An end plate closes a power module's case, between side walls 74 mm apart inside, and carries its fan and mains inlet; 60,000 a year. Measured from mid-width (x), the case's underside (z) and back from its own outer face, it meets: wall fixings 4.7 back at z 7.5 and 34.5; a 40 mm fan at (-15.3, 20.2), holes on a 32 square, blowing 4.8 l/s out through it; a snap-in mains inlet at (18.6, 16) that needs a 27.5 x 20 cut-out in 1 mm sheet; a 4.5 lamp at (18.5, 31.5); an M3 earth stud at (10.2, 31.5); and the lid, underside at z 39.4, with an M3 screw at x 10.2, 5 back. The case's floor is 1 mm thick. Before the fan, from the wall at -x to x 5.4, floor and lid are cut away, and film patches 0.2 mm thick close the openings, at z 0 to 0.2 and 40.2 to 40.4. A latch arm, x 26.5 to 32.5 and z 33.5 to 38.5, drops in from above and must be stopped after 4.2 mm toward the middle, against a 50 N shove.

The inlet's snaps set the thickness at 1 mm. Galvanised DX51D from a progressive die suits the many cut-outs and gives the earth stud a conducting seat.

Flanges 9 mm deep turn back along both walls for the fixings. Their holes are countersunk inside, so the fastener tails stay clear of the fan.

The fan blows through 32 openings, each 5 mm square with 1.2 mm webs. They open about 790 mm², but the fan's 20 mm hub and its frame, bored 38 mm, lie against the sheet and leave about 530 mm² of that free, so 4.8 l/s leaves at 9.1 m/s. Countersunk holes on the 32 mm square keep the fan's screws flush.

The latch slot is open at the top, which lets the arm drop in. It runs from x 22.3 to 33, so its inner end is the stop and the arm has 0.5 mm of play on the other side.

For the lid's screw, a tab 8.4 mm wide bends back under the lid. A collar drawn down from it makes 2.1 mm of M3 thread, where the bare sheet would give 1 mm.

CAD program (FreeCAD, mm):

```python
"""Front panel. x and z are measured as in the brief; y runs toward the front, and the outer face lies at y = 336."""

import FreeCAD as App
import Part
from FreeCAD import Vector
from math import cos, hypot, radians, sin, tan

WIDTH = 76
LENGTH = 336
FRONT_H = 40.4
T, R = 1, 1  # sheet and inner bend radius; 1 is the least that clinched parts take
BEND, RELIEF, TIGHT_R = T + R, 1.2, 0.8  # the flanges are bent tight
OUT = WIDTH / 2
IN = OUT - T
COVER_SCREWS = [(10.2, 331), (32.8, 287)]
SINK_D, SINK_HOLE, COLLAR_H = 5.6, 4.2, 1.1  # countersinks and tapped collars
RIVET_Y, RIVET_Z, RIVET_HOLE = 331.3, (7.5, 34.5), 2.6
TAIL_SINK = 3.6
FLANGE_Y = 327
FAN_X = -15.3
FAN_Z = FRONT_H / 2
FAN = 40
FAN_PITCH = 32
FAN_CUT_X = 5.4
VENT, VENT_PITCH = 5, 6.2
INLET_X, INLET_Z, INLET_CUT = 18.6, 16, (27.5, 20)
LAMP_X = 18.5
EARTH_X = 10.2
LAMP_Z = 31.5
LAMP_HOLE = 4.5
LEAF_RIVETS = (289, 297)
NOSE_X = (26.5, 32.5)
PLAY = 0.5
TAB_Z = 36
TAB_H = 5
LEAF_ROOT, SWING = LEAF_RIVETS[1] + 2, 6.4  # the latch arm rides on a leaf spring, free from this y on, and swings so many degrees to the stop
STOP_X = IN - (IN - NOSE_X[0]) / cos(radians(SWING)) - (LENGTH - LEAF_ROOT) * tan(radians(SWING))
PATCH_T = 0.2


def window(u0, u1, v0, v1, radius=0):
    """A block as thick as the sheet, in the panel's face."""
    block = Part.makeBox(u1 - u0, T, v1 - v0, Vector(u0, LENGTH - T, v0))
    if not radius:
        return block
    corners = [e for e in block.Edges if abs(e.tangentAt(e.FirstParameter).y) > 0.9]
    return block.makeFillet(radius, corners)


def centred_window(u, v, width, height, radius):
    """A window given by its centre and size."""
    return window(u - width / 2, u + width / 2, v - height / 2, v + height / 2, radius)


def flange_block(half_width, end, radius):
    """A block from the flanges' rear edge to the front, with its front corners rounded."""
    block = Part.makeBox(
        2 * half_width, end - FLANGE_Y, top - BEND - 2, Vector(-half_width, FLANGE_Y, BEND + 0.5)
    )
    corners = [
        e
        for e in block.Edges
        if abs(e.tangentAt(e.FirstParameter).z) > 0.9 and e.CenterOfMass.y > end - 0.1
    ]
    return block.makeFillet(radius, corners)


def countersunk_hole(hole_d, sink_d, start, direction):
    """A hole through the sheet with a 90 degree countersink at its start."""
    hole = Part.makeCylinder(hole_d / 2, 2 * T, start, direction)
    sink = Part.makeCone(sink_d / 2, 0, sink_d / 2, start, direction)
    return hole.fuse(sink)


top, (x, y) = FRONT_H - T, COVER_SCREWS[0]
tab_w, flat, lip = 2 * (x - FAN_CUT_X - 0.6), IN - T - TIGHT_R, PATCH_T + 0.1
steps = [(i - 2.5) * VENT_PITCH for i in range(6)]
vents = [(u, v) for u in steps for v in steps if hypot(u, v) < FAN / 2]

panel = flange_block(IN, LENGTH, TIGHT_R + T).cut(flange_block(IN - T, LENGTH - T, TIGHT_R))
panel = panel.multiFuse([
    window(-flat, flat, T, top, 0.5),
    window(-flat, FAN_CUT_X - 0.6 - RELIEF, lip, FRONT_H - lip, 0.5),  # before the fan it reaches from patch to patch
]).removeSplitter()

cuts = [centred_window(FAN_X + u, FAN_Z + v, VENT, VENT, 0.6) for u, v in vents]
cuts += [
    centred_window(INLET_X, INLET_Z, *INLET_CUT, 1.5),
    Part.makeCylinder(LAMP_HOLE / 2, T, Vector(LAMP_X, LENGTH, LAMP_Z), Vector(0, -1, 0)),
    Part.makeCylinder(1.5, T, Vector(EARTH_X, LENGTH, LAMP_Z), Vector(0, -1, 0)),
    window(STOP_X, NOSE_X[1] + PLAY, TAB_Z - TAB_H / 2 - PLAY, top + 1, 0.5),  # the latch's slot; its inner end is the stop
    window(x - tab_w / 2 - RELIEF, x + tab_w / 2 + RELIEF, top - BEND - 0.5, top + 1),
]
for cut in cuts:
    panel = panel.cut(cut)

# tab for a cover screw
x0 = x - tab_w / 2
bend_y, bend_z = LENGTH - BEND, top - BEND
outer_mid = Vector(x0, bend_y + BEND * cos(radians(45)), bend_z + BEND * sin(radians(45)))
inner_mid = Vector(x0, bend_y + R * cos(radians(45)), bend_z + R * sin(radians(45)))
outer = [Vector(x0, LENGTH, bend_z - 1), Vector(x0, LENGTH, bend_z), Vector(x0, bend_y, top), Vector(x0, y - 4, top)]
inner = [
    Vector(x0, y - 4, top - T),
    Vector(x0, bend_y, top - T),
    Vector(x0, LENGTH - T, bend_z),
    Vector(x0, LENGTH - T, bend_z - 1),
]
profile = Part.Wire([
    Part.LineSegment(outer[0], outer[1]).toShape(),
    Part.Arc(outer[1], outer_mid, outer[2]).toShape(),
    Part.LineSegment(outer[2], outer[3]).toShape(),
    Part.LineSegment(outer[3], inner[0]).toShape(),
    Part.LineSegment(inner[0], inner[1]).toShape(),
    Part.Arc(inner[1], inner_mid, inner[2]).toShape(),
    Part.LineSegment(inner[2], inner[3]).toShape(),
    Part.LineSegment(inner[3], outer[0]).toShape(),
])
tab = Part.Face(profile).extrude(Vector(tab_w, 0, 0))
# a drawn collar with its M3 thread, hanging under the tab
collar = Part.makeCylinder(1.5 + T / 2, COLLAR_H, Vector(x, y, top - T - COLLAR_H))
panel = panel.fuse(tab).fuse(collar)
panel = panel.cut(Part.makeCylinder(1.5, T + COLLAR_H, Vector(x, y, top - T - COLLAR_H)))

for u in (-FAN_PITCH / 2, FAN_PITCH / 2):
    for v in (-FAN_PITCH / 2, FAN_PITCH / 2):
        start = Vector(FAN_X + u, LENGTH, FAN_Z + v)
        panel = panel.cut(countersunk_hole(SINK_HOLE, SINK_D, start, Vector(0, -1, 0)))
for side in (-1, 1):
    for z in RIVET_Z:
        start = Vector(side * (IN - T), RIVET_Y, z)
        panel = panel.cut(countersunk_hole(RIVET_HOLE, TAIL_SINK, start, Vector(side, 0, 0)))

result = panel.removeSplitter()
Part.show(result)
```
